This board closes the rear of a wheeled office cabinet and keeps its body square when it is pushed about. It stands between two side boards, 364 mm apart and 491 mm high, that rest on a base and carry a top. Measured up from the sides' lower edge, each side has connector bolts at 96 and 395 mm, whose fittings are centred 34 mm in from the side's face, and 8 mm dowels at 32 and 459 mm. A 6 kg steel plate, 340 mm wide and 150 mm high, stands on the base against the inner face; its four screws, 4 mm thick and reaching 15 mm past the plate, sit 120 mm either side of centre at heights of 25 and 125 mm. The rear may be seen in an open office. We need 12,000 a year.

The board has to brace the body, hold screws for a 6 kg plate and look tidy from behind. A thin panel in a groove would give those screws no grip, so I use 18 mm MDF with a beech decor, sawn, routed and edge-bored.

It is 364 mm wide and 490 mm high, 0.5 mm short at top and bottom, so that the top and base seat on the sides and not on this board. Each upright edge has two 8 mm bolt holes, 34 mm deep, and two 8 mm dowel holes, 20 mm deep. The cam bores that meet the bolts are 15.3 mm across, so a 15 mm cam always turns, and 13.2 mm deep, which leaves 4.8 mm of board.

Cams and the four 2.8 mm pilot holes for the plate all open on the inner face. The outer face stays clean, and the router needs one set-up. The plate covers the two lower cams, so they are tightened before it goes in.

The model, in CadQuery:

```python
"""Back."""

import cadquery as cq

WIDTH, HEIGHT = 400, 590
BOARD = 18
TOP_T = 25
BASE_Z = 56
BOARD_PLAY = 0.5
INNER = WIDTH / 2 - BOARD
SIDE_Z, TOP_Z = BASE_Z + BOARD, HEIGHT - TOP_T
SIDE_H = TOP_Z - SIDE_Z
HANDS = -1, 1
GRID = 32
CAM_D = 15
CAM_SET = 34
CAM_BORE = CAM_D + 0.3  # the router's scatter is added, so that every cam turns
CAM_H = 13
CAM_PLAY = 0.2
BOLT_BORE = 8
EDGE_DEPTH = 20
DOWEL_D = 8
BACK_CAM_Z, BACK_DOWEL_Z = (3 * GRID, SIDE_H - 3 * GRID), (GRID, SIDE_H - GRID)
PILOT = 2.8
PILOT_DEPTH = 15
WEIGHT_H = 150
WEIGHT_SCREWS = (240, 100)


def edge_bores(hand, heights, d, depth):
    edge = cq.Workplane("YZ", origin=(hand * INNER, 0, 0))
    return edge.pushPoints([(0, z) for z in heights]).circle(d / 2).extrude(-hand * depth)


def cam_bores(hand, heights):
    """The bolt's hole at each point of an edge, and the cam's bore that meets it from the face."""
    cams = (
        cq.Workplane("XZ", origin=(0, -BOARD / 2, 0))
        .pushPoints([(hand * (INNER - CAM_SET), z) for z in heights])
        .circle(CAM_BORE / 2)
        .extrude(-(CAM_H + CAM_PLAY))
    )
    return edge_bores(hand, heights, BOLT_BORE, CAM_SET).union(cams)


def weight_holes():
    return (
        cq.Workplane("XZ", origin=(0, -BOARD / 2, WEIGHT_H / 2))
        .rarray(*WEIGHT_SCREWS, 2, 2)
        .circle(PILOT / 2)
        .extrude(-PILOT_DEPTH)
    )


back = cq.Workplane("XY", origin=(0, 0, BOARD_PLAY)).box(
    2 * INNER, BOARD, SIDE_H - 2 * BOARD_PLAY, centered=(True, True, False)
)
for hand in HANDS:
    back = back.cut(cam_bores(hand, BACK_CAM_Z))
    back = back.cut(edge_bores(hand, BACK_DOWEL_Z, DOWEL_D, EDGE_DEPTH))
back = back.cut(weight_holes())

result = back
```
